Job: keep the gear wheel in a prosthetic finger's knuckle from turning, by tying it to the fixed knuckle block. The wheel is already closed into the finger when the block is slid on from the palm side, so this part must also guide the two together.

Sizes in mm from the knuckle axle; x to the fingertip, z to the back of the hand.
- Wheel: 4 thick, tip radius 6.8, with a notch 3 wide along 232° (from +x toward +z). The notch's round end is centred at radius 4.6. The rim is cut back here: measured from the axle along 232°, the notch's upper wall ends at 6.2 and its lower wall at 5.1.
- Block: slot 4.15 wide, closed at x -12.5, open to the palm at z -12; a channel floor lies above it at z -3.6.
- A 2 mm cross pin at (-9.5, -6) holds the part in the block.
- Torque on the wheel: up to 4.5 N m.
- Number: 1,500 a year.

Torque enters through a narrow notch and leaves at the pin, 11.2 mm from the axle, so the pin takes 4.5 / 0.0112 = 400 N. I mill the link from phosphor bronze flat bar, 4 mm thick like the wheel, so that both slide into the slot together.

The tongue is 2.96 mm wide and is bonded into the notch. Its neck, where it leaves the wheel, is the weakest place: the pin's force acts about 5.4 mm from there, 2.2 N m, or some 370 MPa in a 3 x 4 mm section. Hard bronze bears that; a softer metal wouldn't. A 0.5 mm fillet eases the upper corner. One of 1.4 mm is too big: it begins 5.7 mm out along the notch, whose upper wall runs to 6.2 mm, and the two overlap by 0.07 mm. The tongue then stops at least 0.15 mm short of its seat and the pin hole misses. At 0.5 mm the fillet has risen only 0.002 mm where the wall ends, and the tongue has 0.02 mm of play there. A grip squeezes this corner and doesn't stretch it, so the small radius will do.

Beyond the neck the link widens to a deep tail that almost fills the slot, from z -4.1 to -11.8, with 0.03 mm behind it. The tail stands out of the finger and finds the slot first. A 0.5 mm chamfer on its rear leads it in, and with the tongue fully seated the pin hole then lines up.

CAD program (OpenSCAD, mm):

```openscad
// Wheel link. Keys the wheel to the block. Lies flat: from the knuckle axle, x runs to the fingertip and the program's y is z, to the back of the hand. It is bonded into the wheel; its tail stands out of the finger and leads both into the block's slot.

$fn = 96;
eps = 0.01;

WHEEL_WIDTH = 4;
NOTCH_R = 4.6;
NOTCH_ANGLE = 232;
NOTCH_WIDTH = 3;
LINK_TOP = -4.1;
LINK_CHIN = 7.2;
LINK_LEAD_IN = 0.5;
PIN_D = 2;
BLOCK_TOP = -1;
BLOCK_BOTTOM = -12;
BLOCK_NOSE = [[-12, BLOCK_BOTTOM], [-3, -6.6], [-7.5, BLOCK_TOP]];
SLOT_END = -12.5;
WHEEL_PIN = [-9.5, -6];

function polar(radius, angle) = radius * [cos(angle), sin(angle)];

rear = SLOT_END + 0.03;
half = NOTCH_WIDTH / 2 - 0.02;
function flank(reach, way) = polar(reach, NOTCH_ANGLE) + polar(half, NOTCH_ANGLE + 90 * way);
shoulder = flank((LINK_TOP - flank(0, -1)[1]) / sin(NOTCH_ANGLE), -1);
shoulder_r = 0.5;  // small, to clear the upper wall of the wheel's notch

module profile() {
    steps = $fn / 2;
    nose = [for (i = [0 : steps])
        polar(NOTCH_R, NOTCH_ANGLE) + polar(half, NOTCH_ANGLE - 90 - 180 * i / steps)];

    // the shoulder is the only inner corner
    offset(r = -shoulder_r) offset(delta = shoulder_r)
        polygon(concat(nose, [
            flank(LINK_CHIN, 1),
            [BLOCK_NOSE[0][0], BLOCK_BOTTOM + 0.2],
            [rear, BLOCK_BOTTOM + 0.2],
            [rear, LINK_TOP],
            shoulder
        ]));
}

// chamfers the upper edge of the tail's end
module lead_in() {
    translate([rear, BLOCK_BOTTOM, WHEEL_WIDTH / 2])
        rotate([0, -45, 0])
            translate([-LINK_LEAD_IN, 0, -LINK_LEAD_IN / sqrt(2)])
                cube([2 * LINK_LEAD_IN, LINK_TOP - BLOCK_BOTTOM + 1, LINK_LEAD_IN]);
}

difference() {
    linear_extrude(WHEEL_WIDTH, center = true) profile();

    lead_in();
    mirror([0, 0, 1]) lead_in();

    translate(WHEEL_PIN)
        cylinder(r = PIN_D / 2 + 0.01, h = WHEEL_WIDTH + 2 * eps, center = true);
}
```
